- Passes the force of a shaft's M4 end screw to the rear face of a resolver rotor.
- Datum: that rear face and the shaft axis.
- Rotor: 9.5 mm bore, hub 16 mm across.
- The shaft ends 1 mm below the face and gives no support.
- Screw: M4 x 12, head 7 mm across, up to about 4 kN. Its thread must enter the shaft by at least 6 mm.
- Turns at up to 6,000 rpm, in a closed and dry space.
- 20,000 a year.

The screw head is smaller than the rotor's bore, so an ordinary thin washer would dish into it. This one is 3 mm thick, more than twice the 1.25 mm gap between the head's edge and the rotor's support. The load then crosses mainly in shear: 4,000 N/(π × 7 × 3) = 61 MPa, which mild DC01 steel carries.

- At 14 mm outside it stays within the 16 mm hub and has 83 mm² of contact, or 48 MPa.
- The hole is 4.5 mm, a normal clearance for M4.
- With 3 mm of washer and 1 mm of gap, the 12 mm screw still enters the shaft by 8 mm.

A compound die pierces and blanks it in one stroke, which keeps hole and rim concentric. Tumbling removes the burr, and zinc protects it.

CAD program (CadQuery, mm):

```python
"""Resolver washer. Thick enough to span the rotor's bore under the screw's full load.."""

import cadquery as cq

WASHER_D, WASHER_T = 14, 3
SCREWS = {2: (3.8, 2, 0.4, 1.6, 2.4), 3: (5.5, 3, 0.5, 2.5, 3.4), 4: (7, 4, 0.7, 3.3, 4.5)}

outer = WASHER_D
inner = SCREWS[4][4]
length = WASHER_T

result = cq.Workplane("XY").circle(outer / 2).circle(inner / 2).extrude(length)
```
